Inside a servo, an angle sensor must follow the output gear without feeling its side play. Design the coupling between them.

Datum: the end of the sensor's shaft, z up. The shaft is 3 mm in diameter with two flats, 2.0 mm apart and 2.5 mm long. From above, a blade in the output gear points down at it, turned by 90 degrees to the flats. The blade is 2.0 mm thick and runs from z = 1.0 to the ceiling at z = 2.7. The space round the coupling is a bore of 4.8 mm, and its floor is at z = -1.8.

The two axes may lie up to 0.2 mm apart in any direction. The coupling carries only the sensor's friction, but any looseness shows as steering error. It swings within 180 degrees, in light grease. The assembler drops it in by hand or machine. 200,000 a year.

Two crossed forks do this: the lower one slides along the sensor's flats, the upper one along the blade, at right angles. Any offset between the axes is taken up by sliding, and only the angle passes.

Looseness is the main risk, so the slots are 1.96 mm wide on blades of 2.0. The prongs spring apart by 0.04 mm and leave no gap. That calls for a tough, slightly springy plastic, and plain nylon also slides well. It is injection moulded.

The body is 4.4 mm across, which leaves 0.2 mm of float a side in the bore. Each fork is 1.7 mm deep with a 0.8 mm web between them, 4.2 mm in all, so there is end play in the space. Flared slot mouths and chamfered rims help it find both blades. Both ends are alike, so it cannot be fitted upside down.

The part in FreeCAD (millimetres):

```python
"""Drive insert: the coupling. Here z = 0 is its lower end, which sits 1.6 mm below the end of the sensor's shaft."""

import FreeCAD as App
import Part
from FreeCAD import Vector

POT_FLATS = 2
INSERT_D = 4.4
FORK_H = 1.7
FORK_WEB = 0.8
FORK_SPRING = 0.04  # the prongs spring apart by this, so that there is no lash
INSERT_H = 2 * FORK_H + FORK_WEB

half = (POT_FLATS - FORK_SPRING) / 2
drive_insert = Part.makeCylinder(INSERT_D / 2, INSERT_H)
drive_insert = drive_insert.makeChamfer(0.2, [e for e in drive_insert.Edges if isinstance(e.Curve, Part.Circle)])
for along, across, mouth, way in ((Vector(1, 0, 0), Vector(0, 1, 0), 0, 1), (Vector(0, 1, 0), Vector(1, 0, 0), INSERT_H, -1)):
    points = [
        across * (side * x) + Vector(0, 0, mouth + way * z) - along * INSERT_D
        for side in (1, -1)
        for x, z in [(half + 0.3, 0), (half, 0.3), (half, FORK_H)][::side]
    ]
    profile = Part.Face(Part.makePolygon(points + points[:1]))
    drive_insert = drive_insert.cut(profile.extrude(along * (2 * INSERT_D)))

result = drive_insert.removeSplitter()
Part.show(result)
```
